One pin is wanted for every pivot of a rover's four wheel suspensions. There are five to a wheel, so 6,000 a year.

Each pin spans two sheet walls, 1.5 mm thick, whose inner faces are 46 mm apart. The walls have reamed 5 mm holes. Between them, at most pivots, plastic bushes with a 5 mm bore rock on the pin by up to 9 degrees, close to the walls. At some pivots a damper's eye, 5 mm wide with a 5 mm bore, sits in the middle. There a bump presses with 126 N.

The pin must go in from one side after the other parts are in place, must not work its way out, and must come out again for service. The rover runs indoors, unlubricated.

The damper's eye is the hard case: 126 N in the middle of 46 mm bends the pin with 1,450 N mm. At 4.95 mm diameter that is 122 MPa, and the pin bows by about 0.04 mm. 42CrMo4 takes this with a wide margin.

The plastic bushes run dry, so the surface matters. Bar is turned to length and then ground centreless, which gives a smooth, round pin with 0.05 mm of play in the 5 mm holes. It is blackened against rust.

A head would need thicker bar and more turning. A plain pin with a groove at each end goes in from either side. The grooves, 3.2 mm in diameter and 0.65 wide, take standard E-clips and lie outside the walls, where there is no bending. They leave 0.4 mm between clip and wall, so the clips don't squeeze the sheets. That makes the pin 54 mm long. Chamfers of 0.5 mm lead it through the bushes.

The part in build123d (millimetres):

```python
"""Pivot pin."""

from build123d import *

SIDES = (-1, 1)
ALU = 1.5
PIVOT_L = 46  # between the bulkheads, and between a carrier's cheeks
PIN_D = 4.95  # runs in the 5 mm bushes and reamed holes
PIN_L = 54
PIN_PLAY = 0.4  # between each clip and its wall
PIN_GROOVE = (3.2, 0.65)  # DIN 6799, 3.2
GROOVE_AT = PIVOT_L / 2 + ALU + PIN_PLAY

with BuildPart() as pin:
    Cylinder(PIN_D / 2, PIN_L)
    chamfer(pin.edges().filter_by(GeomType.CIRCLE), 0.5)
    with BuildSketch(*[Plane.XY.offset(side * (GROOVE_AT + PIN_GROOVE[1] / 2)) for side in SIDES]):
        Circle(PIN_D)
        Circle(PIN_GROOVE[0] / 2, mode=Mode.SUBTRACT)
    extrude(amount=PIN_GROOVE[1] / 2, both=True, mode=Mode.SUBTRACT)

result = pin.part
```
